This part hangs under a floating paddy robot and holds the driven end of a screw that turns in mud. From the screw's axis, a bearing housing sits on its inner face with a 26 mm spigot and M4 threads at (0, −18.5) and (±10, 17); 130 mm above, four M4 screws at ±24.75 mm both ways clamp it to an end plate and gearhead, whose shaft passes through, and it must shift 1 mm up or down there to tension a belt. A belt cover seals on its outer face over a round-ended band 40 mm wide, with end centres 8 mm below and 131 mm above the axis, and is held by M4 screws 33 and 85 mm up; stones can push the screw along its axis with 400 N either way, the plate backs the leg only against inward pushes, down to 47 mm above the axis, and 1,000 are needed a year.

The outward push decides the thickness, since nothing backs the leg below the lower clamping screws. The worst section is just below the clamped head, 97 mm above the load, where the leg is 44 mm wide. In 5 mm plate that gives 400 x 97 / (44 x 5² / 6) = 212 MPa, under the 240 MPa or so at which 6061-T6 yields. At 4 mm it would be 331 MPa and the leg would bend.

The leg is 44 mm wide, 2 mm more than the cover's seal on each side, and no wider, so that weed slips past. A head of 64 x 66 mm surrounds the clamping screws. Their holes and the shaft's opening are slots 2 mm longer than wide, which gives the belt its adjustment.

All of this is a flat outline, so it is cut by laser; the round screw holes are then drilled, and the cover's two are tapped.

The part in build123d (millimetres):

```python
"""Drive leg."""

from build123d import *

BELT_CENTRES = 130
M4_CLEAR = 4.5
MOTOR_PCD = 70
PILOT_D = 24
LEG_T = 5
LEG_FOOT = 8
LEG_HEAD = (64, 66)
TENSION = 2
BELT_COVER = dict(top=BELT_CENTRES + 1, depth=30, screws=(33, 85))  # top: the centre of the upper round end
DRIVE_LEG_W = 44
SPIGOT_D = 26
HOUSING_SCREWS = [(0, -18.5), (-10, 17), (10, 17)]
SIDES = (-1, 1)
MOTOR_SCREWS = [(i * MOTOR_PCD / 8 ** 0.5, j * MOTOR_PCD / 8 ** 0.5) for i in SIDES for j in SIDES]


def leg_outline(top, width, z=0):
    """The round-ended outline of a leg or its cover, about the screw's axis."""
    with BuildSketch(Plane.XY.offset(z)) as face:
        with Locations((0, (top - LEG_FOOT) / 2)):
            SlotCenterToCenter(top + LEG_FOOT, width, rotation=90)
    return face.sketch


def leg_plate(cover, width):
    with BuildPart() as leg:
        with BuildSketch():
            add(leg_outline(cover["top"], width))
            Circle(SPIGOT_D / 2 + 0.1, mode=Mode.SUBTRACT)
            with Locations(*HOUSING_SCREWS):
                Circle(M4_CLEAR / 2, mode=Mode.SUBTRACT)
            with Locations(*[(0, y) for y in cover["screws"]]):
                Circle(2, mode=Mode.SUBTRACT)  # M4
        extrude(amount=LEG_T)
    return leg.part


with BuildPart() as leg:
    with BuildSketch():
        with Locations((0, BELT_CENTRES)):
            RectangleRounded(*LEG_HEAD, 5)
    extrude(amount=LEG_T)
    add(leg_plate(BELT_COVER, DRIVE_LEG_W))
    with BuildSketch():  # the leg slides on these slots to tension the belt
        with Locations((0, BELT_CENTRES)):
            SlotCenterToCenter(TENSION, PILOT_D + 0.5, rotation=90)
            with Locations(*MOTOR_SCREWS):
                SlotCenterToCenter(TENSION, M4_CLEAR, rotation=90)
    extrude(amount=LEG_T, mode=Mode.SUBTRACT)

result = leg.part
```
